A battery module stands outdoors under eaves and gets hosed. Its rear lid must close the housing to IP66, and this part seals the joint.
- Housing rim: flat coated steel, 610 × 380 mm outside, 20 mm wide all round.
- Lid: 2 mm sheet steel, held by 18 M4 screws on a line 10 mm inside the housing's edge. Six stand along each long side and three along each end, at a pitch of 110 mm, all centred on their sides.
- Round each screw the lid has a hollow conical seat that stands on the rim, 8.6 mm across there and 11.6 mm at the lid. The seats hold lid and rim 1.5 mm apart.
- Water can run in past the screws as far as the rim.
- Inside pressure reaches 4 kPa before a valve opens.
- 40,000 a year.

Thin sheet between screws 110 mm apart cannot press hard, so the seal has to be soft. I chose closed-cell EPDM sponge, 2.4 mm thick. The lid's seats stop it at 1.5 mm, a squeeze of 0.9 / 2.4 = 38%, however hard the screws are driven.

It is one frame of 607 × 377 mm, 18.5 mm wide, cut on a steel-rule die. One piece has no joints at the corners that could leak; the price is the waste from the middle.

Each screw has its own closed hole, because water can come in there. At 10.85 mm the hole passes the seat's foot with 1.1 mm all round, yet is smaller than the cone's 11.6 mm root, so the sponge bears on the cone. Between hole and housing opening remain 20 − 10 − 5.4 = 4.6 mm of sponge, and 3.1 mm on the outside.

CAD program (CadQuery, mm):

```python
"""Lid gasket."""

import cadquery as cq

HEIGHT = 380
MID = HEIGHT / 2
BOTH = (-1, 1)
BOX_W, SHEET = 610, 1.5
END = BOX_W / 2
SPONGE_SHEET = 2.4
GASKET_T = 1.5
LID_SEAT_D = 8.6
RIM_W = 20
RIM_LINE = 10
LID_PITCH_X, LID_PITCH_Z = 110, 110
LID_LONG = [((k - 2.5) * LID_PITCH_X, z) for z in (RIM_LINE, HEIGHT - RIM_LINE) for k in range(6)]
LID_END_Z = [MID + k * LID_PITCH_Z for k in (-1, 0, 1)]
LID_SCREWS = LID_LONG + [(side * (END - RIM_LINE), z) for side in BOTH for z in LID_END_Z]


def flat(length, width, t, r, holes=()):
    """A flat blank on z = 0 with round corners and holes (x, y, d)."""
    blank = (
        cq.Workplane("XY")
        .box(length, width, t, centered=(True, True, False))
        .edges("|Z")
        .fillet(r)
    )
    for x, y, d in holes:
        blank = blank.cut(cq.Workplane("XY").center(x, y).circle(d / 2).extrude(t))
    return blank


gasket = flat(
    BOX_W - 2 * SHEET,
    HEIGHT - 2 * SHEET,
    SPONGE_SHEET,
    3,
    [(x, MID - z, LID_SEAT_D + 1.5 * GASKET_T) for x, z in LID_SCREWS],
).cut(flat(BOX_W - 2 * RIM_W, HEIGHT - 2 * RIM_W, SPONGE_SHEET, 3))

result = gasket
```
